- Carries the fixed end and part of the lower run of a cable chain beside a linear axis.
- Datum: the idle end of the axis body, at its foot, on its side face. Sizes are along the body, outward from the side, and up.
- Body: M4 threads at 99 and 269 mm along, 7 mm up.
- Chain: 50 mm wide, centred 32 mm out, its underside 53.9 mm below the foot. Its fixed end spans 225 to 273 mm along, with two M4 screws at 260.4 mm, 12 mm either side of the chain's middle. The lower run leads from there toward the datum.
- A beam under the body ends 1 mm inside the side face.
- An earth cable starts at 337 mm along, close to the side face, and runs from there into the chain's fixed end.
- Load: about 20 N of chain and cables.
- 200 a year.

The chain lies below the body and beside the beam, so the tray is an angle: a leg down from the body's side and a shelf outward.

It is 2.5 mm 5052 sheet, which takes a 2.5 mm inner bend without cracking. The leg is flat against the side face, clears the beam by 1 mm and ends 5 mm above the threads. The bend ends 5 mm out and the chain begins at 7 mm, so the chain lies flat. The shelf reaches 62 mm out, 5 mm past the chain.

At 250 mm long, from 59 to 309 mm, it holds the fixed end and some 165 mm of the lower run, and stops 28 mm short of the earth cable's start. The load bends the leg with 20 × 32 = 640 N mm, or about 2.5 N/mm² over that length. Four 4.5 mm holes, one bend and anodising complete it.

CAD program (CadQuery, mm):

```python
"""X chain tray. The brief's datum lies at (-55, 21, 0): along is +y, outward is -x, and up is +z."""

import math
import cadquery as cq

SIDES = (1, -1)
CLEAR = {4: 4.5}
X_FOOT = 55
SIDE_HOLE_Z = 7  # in the foot of X
LINK_PITCH = 27.3
HEADINGS = [0] * 10 + [24, 47, 47, 60, 75, 98, 128]  # how far each link has turned down from the upper run
HEADINGS += [128, 135, 150, 175] + [180] * 4
CHAIN_END_HIGH = 21.5
CHAIN_END_HOLES = (35, 12)
X_CHAIN = (-87, 385.5, 174)
SHEET = 2.5  # trays
BEND = 2.5  # inner radius
X_TRAY_START, X_TRAY_END = 80, 330
X_TRAY_OUT, X_TRAY_TOP = -117, 12
X_TRAY_SCREWS = (120, 290)

# Where the fixed end of the chain lies
PIVOT_Y = X_CHAIN[1] - LINK_PITCH * sum(math.cos(math.radians(h)) for h in HEADINGS)
PIVOT_Z = X_CHAIN[2] - LINK_PITCH * sum(math.sin(math.radians(h)) for h in HEADINGS)
X_TRAY_Z = PIVOT_Z - CHAIN_END_HIGH

# The screws of the chain's fixed end
CHAIN_SCREWS = [(X_CHAIN[0] + s * CHAIN_END_HOLES[1], PIVOT_Y + CHAIN_END_HOLES[0]) for s in SIDES]

inner_x, bottom = -X_FOOT - SHEET, X_TRAY_Z - SHEET
outer_bend = BEND + SHEET

tray = (
    cq.Workplane("XZ", origin=(0, X_TRAY_START, 0))
    .moveTo(-X_FOOT, X_TRAY_TOP)
    .lineTo(-X_FOOT, bottom + outer_bend)
    .tangentArcPoint((-X_FOOT - outer_bend, bottom), relative=False)
    .lineTo(X_TRAY_OUT, bottom)
    .lineTo(X_TRAY_OUT, X_TRAY_Z)
    .lineTo(inner_x - BEND, X_TRAY_Z)
    .tangentArcPoint((inner_x, X_TRAY_Z + BEND), relative=False)
    .lineTo(inner_x, X_TRAY_TOP)
    .close()
    .extrude(X_TRAY_START - X_TRAY_END)
)

side_holes = (
    cq.Workplane("YZ", origin=(-X_FOOT, 0, 0))
    .pushPoints([(y, SIDE_HOLE_Z) for y in X_TRAY_SCREWS])
    .circle(CLEAR[4] / 2)
    .extrude(-SHEET)
)
chain_holes = (
    cq.Workplane("XY", origin=(0, 0, X_TRAY_Z))
    .pushPoints(CHAIN_SCREWS)
    .circle(CLEAR[4] / 2)
    .extrude(-SHEET)
)

result = tray.cut(side_holes).cut(chain_holes)
```
